- 500 a year of the middle section of a small camera: it carries three circuit boards and sheds their heat in still indoor air.
- Origin: centre of its rear face, y up, z forward. Outside limit: 40 × 40 mm, corners R7.
- Boards 32 mm square lie on the faces z 0 and z 16.5.
- Core board: a cross, 31.8 mm wide and 20.2 mm across each limb, reaching from y -14.2 to 15.9. Its rear face is at z 10.3, with M2 screws at (-13, 7.3) and (13, -7.3) and live tracks between.
- Its processor, 9 × 9 mm and 1 W, faces rearward at the centre, at z 9.4. A 1.5 mm thermal pad needs squeezing by a fifth.
- A 12 × 3.8 mm connector passes rearward at (0, -10.3), an antenna lead at (5.5, 10.6).
- Front and rear covers: M2 screws on a 26 mm square, entering 4.5 mm in front and 3 mm behind. The front cover's tongue, 22.8 mm wide and 7.7 mm long, its sides leaning in by 24°, enters the top.
- Below: 1/4-20 tripod screw, 4.5 mm long, at z 12.
- 50 N down on top.

Heat and screw threads call for aluminium. Apart from the notch for the tongue, the two fins cut back 6.2 mm beside it and the tripod hole, the outside is the same along the whole length, so it is extruded in 6063-T6 with its fins, 2 mm high at 4 mm pitch, then sawn to 16.5 mm, milled and anodised.

Pockets milled from both ends leave a web from z 6 to 8.2. The processor stands 1.2 mm from it, which squeezes the 1.5 mm pad by a fifth. Two openings through the web, extruded with the profile, pass the connector and the antenna lead.

The core board rests on two ledges. They are relieved 0.5 mm where its tracks run, so that the metal touches only the screw pads and two corners.

Corner bosses hold M2 threads, 5.5 mm deep from each end. Below, a flat 13 mm wide replaces the middle fins. With the wall it gives the tripod thread 5.5 mm, and a 4.5 mm screw about three turns past the countersink. The top is notched for the tongue.

The model, in CadQuery:

```python
"""Frame."""

from math import radians, sqrt, tan
import cadquery as cq

PLAY = 0.3
CUBE, CUBE_R, SCREW_PITCH = 40, 7, 26
FRAME_L = 16.5
CORNERS = [(x * SCREW_PITCH / 2, y * SCREW_PITCH / 2) for x in (-1, 1) for y in (-1, 1)]
FIN_H, FIN_T, FIN_PITCH, FIN_COUNT, FIN_ROOT_R = 2, 1, 4, 8, 0.9
FLAT_W, TRIPOD_D, TRIPOD_Z, TRIPOD_SINK_D = 13, 6.35, 12, 7.6  # 1/4-20 UNC tripod thread
POCKET, POCKET_LOW, BOSS_IN, POCKET_R, BOSS_R = 16.2, -14.5, 10.4, 2.5, 1.5
WEB_Z, LEDGE_Z = (6, 8.2), 10.3
RELIEF_Y, RELIEF_DEPTH = (-4.5, 7.3), 0.5  # across the right ledge, and half a turn on across the left one
VOIDS, VOID_R = [(-8, 8, 6.3, 14.5), (-7.5, 7.5, -13.3, -7.3)], 2  # ways through the web
FRAME_THREAD = 5.5
RADIO_GAP_W, RADIO_GAP_L, RADIO_GAP_LEAN, RADIO_GAP_R, RADIO_GAP_Y = 23.5, 8, 24, 3, 15.2
FIN_STEP_L, FIN_STEP_X, FIN_STEP_R = 6.2, 12.5, 1.6  # the two fins beside the gap are cut back
CORE_SCREWS = [(-13, 7.3), (13, -7.3)]

half = CUBE / 2


def rod(points, d, z0, z1):
    """A cylinder along z at each point."""
    return cq.Workplane("XY", origin=(0, 0, z0)).pushPoints(points).circle(d / 2).extrude(z1 - z0)


def rounded(x0, x1, y0, y1, r, z0, z1):
    """A block with round corners, from z0 to z1."""
    return (
        cq.Workplane("XY", origin=((x0 + x1) / 2, (y0 + y1) / 2, z0))
        .rect(x1 - x0, y1 - y0)
        .extrude(z1 - z0)
        .edges("|Z")
        .fillet(r)
    )


def fin_section(length):
    """The outside of the extruded section."""
    root = half - FIN_H
    blank = (
        rounded(-root, root, -root, root, CUBE_R - FIN_H, -1, 0)
        .copyWorkplane(cq.Workplane("XY"))
        .rarray(2 * root, FIN_PITCH, 2, FIN_COUNT)
        .slot2D(2 * FIN_H, FIN_T)
        .extrude(-1)
        .rarray(FIN_PITCH, 2 * root, FIN_COUNT, 2)
        .slot2D(2 * FIN_H, FIN_T, 90)
        .extrude(-1)
        .polarArray((half - CUBE_R) * sqrt(2) + CUBE_R - FIN_H, 45, 360, 4)
        .slot2D(2 * FIN_H, FIN_T)
        .extrude(-1)
        .union(rounded(-FLAT_W / 2, FLAT_W / 2, -half, 2 * FIN_H - half, FIN_T / 2, -1, 0))
    )
    # grown and shrunk again, which rounds every fin's root
    return (
        blank.faces(">Z")
        .wires()
        .toPending()
        .offset2D(FIN_ROOT_R)
        .offset2D(-FIN_ROOT_R)
        .extrude(length, combine=False)
    )


def cross(z0, z1):
    """The pocket between the frame's four screw bosses."""
    reach = BOSS_IN + 0.5
    return (
        rounded(-POCKET, POCKET, -BOSS_IN, BOSS_IN, POCKET_R, z0, z1)
        .union(rounded(-BOSS_IN, BOSS_IN, POCKET_LOW, POCKET, POCKET_R, z0, z1))
        .edges("|Z")
        .edges(cq.selectors.BoxSelector((-reach, -reach, z0 - 1), (reach, reach, z1 + 1)))
        .fillet(BOSS_R)
    )


def radio_gap(y, front):
    """The gap in the frame's top that the front cover's tongue fills; front is the frame's front face."""
    lean = tan(radians(RADIO_GAP_LEAN))
    mouth, depth = RADIO_GAP_W / 2, RADIO_GAP_L
    return (
        cq.Workplane("XZ", origin=(0, y, 0))
        .polyline([(-mouth, front), (depth * lean - mouth, front - depth), (mouth - depth * lean, front - depth), (mouth, front)])
        .close()
        .extrude(y - half)
        .edges("|Y")
        .edges("<Z")
        .fillet(RADIO_GAP_R)
    )


frame = fin_section(FRAME_L)
for void in VOIDS:
    frame = frame.cut(rounded(*void, VOID_R, 0, FRAME_L))

# pockets from both ends leave a web that takes the processor's heat, and two ledges for the core board
frame = frame.cut(cross(0, WEB_Z[0])).cut(cross(LEDGE_Z, FRAME_L))
rims = [edge for end in frame.faces("<Z or >Z").vals() for edge in end.innerWires()[0].Edges()]
frame = frame.newObject(rims).chamfer(PLAY)
frame = frame.cut(rounded(-BOSS_IN, BOSS_IN, POCKET_LOW, POCKET, POCKET_R, WEB_Z[1], LEDGE_Z))

# each ledge is relieved under the board's tracks and vias, and bears only at the grounded screw pad and a bare corner
relief = rounded(0, POCKET, *RELIEF_Y, POCKET_R, LEDGE_Z - RELIEF_DEPTH, LEDGE_Z)
for turn in (0, 180):
    frame = frame.cut(relief.rotate((0, 0, 0), (0, 0, 1), turn))

frame = frame.cut(radio_gap(RADIO_GAP_Y, FRAME_L))
fin_step = (
    cq.Workplane("XZ", origin=(0, half, FRAME_L))
    .rect(2 * FIN_STEP_X, 2 * FIN_STEP_L)
    .extrude(FIN_H)
    .edges("|Y")
    .fillet(FIN_STEP_R)
)
frame = frame.cut(fin_step)

frame = (
    frame.cut(rod(CORNERS, 2, 0, FRAME_THREAD))
    .cut(rod(CORNERS, 2, FRAME_L - FRAME_THREAD, FRAME_L))
    .cut(rod(CORNERS, 1.6, 0, FRAME_L))
    .cut(rod(CORE_SCREWS, 2, WEB_Z[0], LEDGE_Z))
)
frame = (
    frame.copyWorkplane(cq.Workplane("XZ", origin=(0, -half, 0)))
    .pushPoints([(0, TRIPOD_Z)])
    .cskHole(TRIPOD_D, TRIPOD_SINK_D, 90, half + POCKET_LOW)
)

result = frame
```
